A pressure gauge must come off its gas line with spanners alone. Design the fixed half of that joint, less its nut.

- Datum: the sealing face, distances measured down toward the line.
- Seal: 1/4 inch face seal, bead on 7.85 mm, bore 4.6, head 12.2 across.
- Captive male nut: bears on the head 4.8 below the face and reaches down to 22.1; its hole is 9.1 mm.
- Line: a tee branch, 6.35 outside and 4.6 bore, to be butt welded. The nut is in place by then, and the welding head needs 6.5 mm of tube below it.
- The gauge, about 140 g, stands on this joint.
- Inert gas up to 17.2 bar, vacuum between fills, bore at most 0.3 µm Ra.
- 1,200 a year.

The captive nut sets the length. It covers the gland down to 22.1 mm, and the welding head needs 6.5 mm more, so anything under 28.6 would leave too little room to clamp. The gland is 29 mm long.

From the head down to 19 mm the gland is 8.9 across, which steadies the nut's 9.1 mm hole and stiffens the column under the gauge. Below that it steps down to 6.35, the size of the branch, so that both sides of the weld have the same 0.875 mm wall.

The bead is a 0.8 mm radius standing 0.4 proud of the head. It seals on a soft metal gasket that is replaced each time the gauge comes off.

The part is turned from 316L bar, with bead and bore in one chucking, then electropolished for the gas. The weld end is square and unchamfered.

The model, in build123d:

```python
"""Port gland, modelled upside down: the bead's top lies on z = 0, and +z runs down toward the line."""

from build123d import *

QUARTER = dict(thread=14.29, pitch=1.411, core=12.9, bore=4.6, bead=7.85, head=12.2, neck=8.9, tube=6.35,
               female_af=19.05, female_l=20.6, mouth=12.7, tapped=11, back_bore=9.1, collar=18, collar_l=2.6,
               male_af=15.9, male_l=17.3, hex_from=15.7, gasket=11.9, gasket_bore=5.6)
HEAD_L = 4.8
BEAD_H = 0.4
BEAD_R = 0.8
EDGE = 0.3  # broken edges
PORT_GLAND_L = 29
NECK_L = 19


def disc(d, z0, z1, mode=Mode.ADD):
    with Locations((0, 0, (z0 + z1) / 2)):
        Cylinder(d / 2, abs(z1 - z0), mode=mode)


def bore(d, z0, z1):
    disc(d, z0, z1, Mode.SUBTRACT)


def rim(piece, d, z):
    """The round edge of diameter d at height z."""
    circles = piece.edges().filter_by(GeomType.CIRCLE)
    return [e for e in circles if abs(2 * e.radius - d) < 0.01 and (e.arc_center - Vector(0, 0, z)).length < 0.01]


def gland_head(size):
    with BuildPart() as head:
        with Locations((0, 0, BEAD_R)):
            Torus(size["bead"] / 2, BEAD_R)
        disc(size["head"], BEAD_H, HEAD_L)
        chamfer(rim(head, size["head"], BEAD_H), EDGE)
    return head.part


size = QUARTER
length = PORT_GLAND_L
neck_l = NECK_L

with BuildPart() as piece:
    add(gland_head(size))
    disc(size["neck"], HEAD_L, neck_l)
    disc(size["tube"], neck_l, length)
    bore(size["bore"], 0, length)
    chamfer(rim(piece, size["neck"], neck_l), EDGE)

result = piece.part
```
